Two air wheels share an overhung 8 mm shaft at up to 25,300 rpm, and this part holds their back discs 24.2 mm apart under the shaft nut's 3,750 N, with the air for the second wheel flowing round it at about 45 l/s. Measured from the second wheel's back disc, that air turns in through a fixed inlet of 40 mm bore at 8 to 11.6 mm, and a fixed guide disc with a 26 mm hole stands at 21.1 to 21.9 mm, where little should leak past. The wheels' 0.8 mm discs are backed on their other sides by faces 24 mm across, and 200,000 are needed a year.

A plain 24 mm tube would hold the wheels apart but would fill much of the second inlet. This one narrows to 13 mm in the middle, close to that inlet. The free area there grows from 804 to at least 1,079 mm², so 45 l/s passes at 42 m/s at most and not 56. The waist is a single arc, which also helps to turn the air from inward to axial.

Both ends stay 24 mm across for 4 mm. They grip the thin discs over the same width as the faces behind them, and the end near the guide disc fills its 26 mm hole to within 1 mm all round, which limits the leak.

The waist is the weakest section: with an 8.05 mm bore it has 82 mm², so the clamp force makes 3,750 / 82 = 46 MPa. Aluminium 6061-T6 carries that easily and puts less weight on the overhung shaft than steel. The part is turned from bar, because the waist would not come out of a press die.

CAD program (build123d, mm):

```python
"""Stage spacer. Waisted, to turn the air into the second eye."""

from build123d import *

SHEET = 0.8  # thickness of a wheel's back disc
STAGE_PITCH = 25
SPACER_R, SPACER_BORE, SPACER_FLANGE, WAIST_R = 12, 8.05, 4, 6.5
STAGE_SPACER_LONG = STAGE_PITCH - SHEET

long, bore = STAGE_SPACER_LONG, SPACER_BORE / 2
with BuildPart() as spacer:
    with BuildSketch(Plane.XZ):
        with BuildLine():
            waist = ThreePointArc((SPACER_R, SPACER_FLANGE), (WAIST_R, long / 2), (SPACER_R, long - SPACER_FLANGE))
            Polyline(waist @ 1, (SPACER_R, long), (bore, long), (bore, 0), (SPACER_R, 0), waist @ 0)
        make_face()
    revolve(axis=Axis.Z)

result = spacer.part
```
